This is the lower cover over a robot's drive wheel, one on each side, 2,000 a year. It is a visible part and must come off quickly to reach the wheel. The robot never drives sideways, so it meets only shoes and mops.

Datum: the robot's vertical axis and the floor. The cover continues a drum of 224 mm outside radius, over 35 degrees each side of the wheel's axle, where neighbouring skirts begin. They run from 66 to 114 mm high. The 3 mm shell above has a lower edge that dips from 114.3 mm to 96.3 mm over the wheel: low within 64 mm of the axle, high beyond 95 mm, rounded at 30 mm. The wheel's hub cap, 86 mm across, reaches 209 mm from the axis. The steel base plate's underside is at 100 mm. It has M4 threads at radius 208 mm, 28 degrees each side of the axle.

At 2,000 a year a visible, curved cover earns a mould, and one mould serves both sides. Grey ABS takes knocks from shoes and mops. The wall is 3 mm, flush with the drum, from 66 mm up to the shell's dipped edge. Gaps of 0.3 mm part it from its neighbours.

Two lugs, 14 mm wide and 2.5 mm thick at the root, reach in under the base plate. Their slots are open at the inner end. An open slot needs no side core in the mould. The skirt slides in from the side before the shell goes on. With its screws out it later drops 5 mm, clear of the shell, and comes off. The lugs taper slightly for release. With 0.6 degrees above and below, each screw would need a flat land to hold the skirt upright, and that land would stand 0.2 mm proud of the taper on both faces and lock the lug in the mould. So each lug's upper face is level at 100 mm, and its underside and flanks slope by 1.2 degrees: it thins from 2.5 mm at the root to 2.1 mm at the screw. The upper face has no draft, so the mould is polished there along the pull; the face is hidden, and a scuff does no harm.

Between the lugs the long upper edge could gape at the shell. A lip 1.5 mm thick rises 5 mm behind the shell there, over 13 degrees each side of the axle. It stays more than 4 mm clear of the hub cap.

The part in FreeCAD (millimetres):

```python
"""Side skirt. The origin is on the robot's axis at floor level, and the wheel's axle points toward -y."""

import math
import FreeCAD as App
import Part
from FreeCAD import Vector

HEIGHT = 317
DRUM_R = 224
WALL = 3
GAP = 0.3
SEAM = 55  # degrees from the robot's front to this skirt's end; the axle is at 90
SKIRT_Z, SKIRT_TOP = 66, 114
DIP_Z, DIP_INNER, DIP_OUTER, DIP_R = 96, 64, 95, 30
LIP_T, LIP_H = 1.5, 5  # the skirt's lip behind the shell
SIDE_LIP = (DIP_Z, 13)
LUG_R, LUG_W, LUG_T = 208, 14, 2.5
SIDE_LUGS = (-28, 28)
CASTOR_H = 100
BASE_Z = CASTOR_H
CLEAR = {3: 3.4, 4: 4.5, 5: 5.5, 6: 6.6, 10: 11}  # ISO 273 medium


def polar(radius, bearing):
    return radius * math.sin(math.radians(bearing)), -radius * math.cos(math.radians(bearing))


def outline(points):
    return Part.Face(Part.makePolygon(points + points[:1]))


def arc_body(profile, half):
    """A profile of (radius, height), swept round the axis from bearing -half to +half."""
    face = outline([Vector(*polar(r, -half), z) for r, z in profile])
    return face.revolve(Vector(0, 0, 0), Vector(0, 0, 1), 2 * half)


def band(inner, outer, low, high):
    return [(inner, low), (outer, low), (outer, high), (inner, high)]


def less_gap(half, gap=GAP):
    return half - math.degrees(gap / 2 / DRUM_R)


def below_dip(lift):
    """All that lies under the side skirt's upper edge, raised by lift."""
    high, low = SKIRT_TOP + lift, DIP_Z + lift
    points = [(-DRUM_R, 0), (DRUM_R, 0), (DRUM_R, high), (DIP_OUTER, high), (DIP_INNER, low),
              (-DIP_INNER, low), (-DIP_OUTER, high), (-DRUM_R, high)]
    region = outline([Vector(x, 0, z) for x, z in points]).extrude(Vector(0, -2 * DRUM_R, 0))
    bends = [e for e in region.Edges
             if e.BoundBox.YLength > DRUM_R and abs(e.CenterOfMass.x) < DIP_OUTER + 1]
    return region.makeFillet(DIP_R, bends)


def forked_lug(root, tip=5, opening=1):
    """Lug that tapers from y = -root to y = tip, with its upper face level at z = 0 and a slot that opens along y"""
    def section(y, inset):
        w, t = LUG_W / 2 - inset, LUG_T - inset
        return Part.makePolygon([Vector(-w, y, -t), Vector(w, y, -t), Vector(w, y, t),
                                 Vector(-w, y, t), Vector(-w, y, -t)])

    inset = (root + tip) * math.tan(math.radians(1.2))
    lug = Part.makeLoft([section(-root, 0), section(tip, inset)], True, True)
    upper = Part.makeBox(2 * LUG_W, 2 * DRUM_R, 2 * LUG_T, Vector(-LUG_W, -DRUM_R, 0))
    lug = lug.cut(upper)  # only the lower half stays

    r = CLEAR[4] / 2
    y1, y2, z = 5 * opening - 5, 5 * opening + 5, -2 * LUG_T
    slot = Part.Wire([
        Part.Arc(Vector(-r, y1, z), Vector(0, y1 - r, z), Vector(r, y1, z)).toShape(),
        Part.LineSegment(Vector(r, y1, z), Vector(r, y2, z)).toShape(),
        Part.Arc(Vector(r, y2, z), Vector(0, y2 + r, z), Vector(-r, y2, z)).toShape(),
        Part.LineSegment(Vector(-r, y2, z), Vector(-r, y1, z)).toShape(),
    ])
    return lug.cut(Part.Face(slot).extrude(Vector(0, 0, 4 * LUG_T)))


def skirt_lug(bearing):
    x, y = polar(LUG_R, bearing)
    lug = forked_lug(y + math.sqrt((DRUM_R - 1) ** 2 - max(abs(x) - LUG_W / 2, 0) ** 2))
    lug = lug.translated(Vector(x, y, BASE_Z))
    return lug.common(Part.makeCylinder(DRUM_R - WALL + 1, HEIGHT))


def skirt_lip(z, half):
    face, root = DRUM_R - WALL - 0.2, DRUM_R - WALL + 1
    return arc_body([(face - LIP_T, z - 2), (root, z - 2.2), (DRUM_R - WALL, z), (face, z), (face, z + LIP_H), (face - LIP_T, z + LIP_H)], half)


skirt = arc_body(band(DRUM_R - WALL, DRUM_R, SKIRT_Z, SKIRT_TOP + 1), less_gap(90 - SEAM))
skirt = skirt.common(below_dip(0))
skirt = skirt.multiFuse([skirt_lip(*SIDE_LIP)] + [skirt_lug(a) for a in SIDE_LUGS]).removeSplitter()

result = skirt
Part.show(result)
```
